At each end of a vertical mast, a shock absorber must stop a moving carriage, and a sensor must notice the carriage 35 mm before contact. Design the piece that holds the absorber and gives the sensor its target; 400 a year are wanted. It sits on a flat aluminium face of the mast, where the wall is 10 mm thick and can be tapped. The absorber is threaded M14 × 1.5, its axis 14 mm above that face, and its body begins 17 mm behind the cap's contact face. A guide block passes 14 mm to one side of the axis and a rack lies 13 mm to the other; the carriage plate passes 28 mm above the mast face. The carriage's striker runs 8 mm above the face. Its inductive sensor, flush with the striker's underside, sits 22 mm behind the striking end and sees metal within 3 mm. A hard overrun puts 11.5 J into the absorber's 12 mm stroke.

One piece can do both jobs: an eye for the absorber and a flat tongue under the sensor's path. It is milled from 6061-T6, which the sensor also sees.

The width is 24 mm, leaving 2 mm to the guide block and 1 mm to the rack. The tongue is 6 mm thick, so the sensor passes 2 mm above it. It reaches 57 mm beyond the cap's face; less the sensor's 22 mm setback, that gives the 35 mm of warning.

The eye is 20 mm long and 26 mm high, with at least 5 mm of metal round the thread and 2 mm under the carriage plate. It starts 22 mm behind the cap's face.

The mean force is 11.5 J / 12 mm = 960 N. At 14 mm height it makes 13.4 N m; if the tongue's root, 24 × 6 mm, took all of it, the stress would be 93 MPa. Four M4 screws hold the tongue, countersunk because the striker passes over them.

The model, in build123d:

```python
"""Stop block. Its eye holds a shock absorber. The scan sensor sees its tongue 35 before the striker meets the absorber, at either end of any mast.
The mast's face lies at x = 202, and the contact face of the absorber's cap at z = 0."""

from typing import NamedTuple
from build123d import *

NX = (-1, 0, 0)
PZ = (0, 0, 1)
CUT = Mode.SUBTRACT
FOOT = (Align.CENTER, Align.CENTER, Align.MIN)
CLEARANCE = {2.5: 2.9, 3: 3.4, 4: 4.5, 5: 5.5, 6: 6.6, 8: 9}
COUNTERBORE = {3: 6.5, 4: 8, 5: 10, 6: 11, 8: 14}
HALF = 200
CAVITY_X = (164, 192)
LAND_X = HALF + 2
STOP_X = HALF + 16
STOP_W = 24
ABSORBER_D = 14
STOP_EYE, STOP_TONGUE, STOP_TONGUE_T = (-42, -22), 57, 6  # along the mast from the absorber's cap


def facing(at, way, x_dir=None):
    """A place at a point, with its z along way."""
    return Location(Plane(origin=at, x_dir=x_dir, z_dir=way))


def about(middle, size):
    return middle - size / 2, middle + size / 2


def block(x, y, z, mode=Mode.ADD):
    """Adds or cuts a box between three spans."""
    with Locations((sum(x) / 2, sum(y) / 2, sum(z) / 2)):
        Box(abs(x[1] - x[0]), abs(y[1] - y[0]), abs(z[1] - z[0]), mode=mode)


def rods(starts, way, d, length, mode=Mode.ADD):
    with Locations(*[facing(p, way) for p in starts]):
        Cylinder(d / 2, length, align=FOOT, mode=mode)


def bores(starts, way, d, depth):
    rods(starts, way, d, depth, CUT)


def square(pitch, other=None):
    """Four points about the origin."""
    return [(u * pitch / 2, v * (other or pitch) / 2) for u in (-1, 1) for v in (-1, 1)]


SUNK = "ISO10642"
HERE = (Location(),)


class Screws(NamedTuple):
    """A pattern of like screws. grip: what they clamp; through: the tapped wall, if the hole passes it; sunk: depth of a counterbore."""
    kind: str
    d: float
    length: float
    way: tuple
    heads: list
    grip: float
    through: float = 0
    sunk: float = 0

    def places(self, frames=HERE, depth=0):
        """At each head, or so much deeper, with z along the shank."""
        return [f * facing(Vector(h) + Vector(self.way) * depth, self.way) for f in frames for h in self.heads]


def clear(screws, frames=HERE):
    """Clearance holes, countersunk or counterbored as the heads ask."""
    hole = CLEARANCE[screws.d] / 2
    with Locations(*screws.places(frames)):
        Cylinder(hole, screws.grip, align=FOOT, mode=CUT)
        if screws.kind == SUNK:
            Cone(1.12 * screws.d, hole, 1.12 * screws.d - hole, align=FOOT, mode=CUT)
    if screws.sunk:
        with Locations(*screws.places(frames, -screws.sunk)):
            Cylinder(COUNTERBORE[screws.d] / 2, screws.sunk, align=FOOT, mode=CUT)


STOP_BLOCK_SCREWS = Screws(SUNK, 4, 16, NX, [(LAND_X + STOP_TONGUE_T, y, 32 + z) for y, z in square(13, 26)], STOP_TONGUE_T, LAND_X - CAVITY_X[1])

with BuildPart() as stop:
    block((LAND_X, LAND_X + STOP_TONGUE_T), about(0, STOP_W), (STOP_EYE[0], STOP_TONGUE))
    block((LAND_X, STOP_X + STOP_W / 2), about(0, STOP_W), STOP_EYE)
    bores([(STOP_X, 0, STOP_EYE[0])], PZ, ABSORBER_D, STOP_EYE[1] - STOP_EYE[0])  # M14 x 1.5
    clear(STOP_BLOCK_SCREWS)

result = stop.part
```
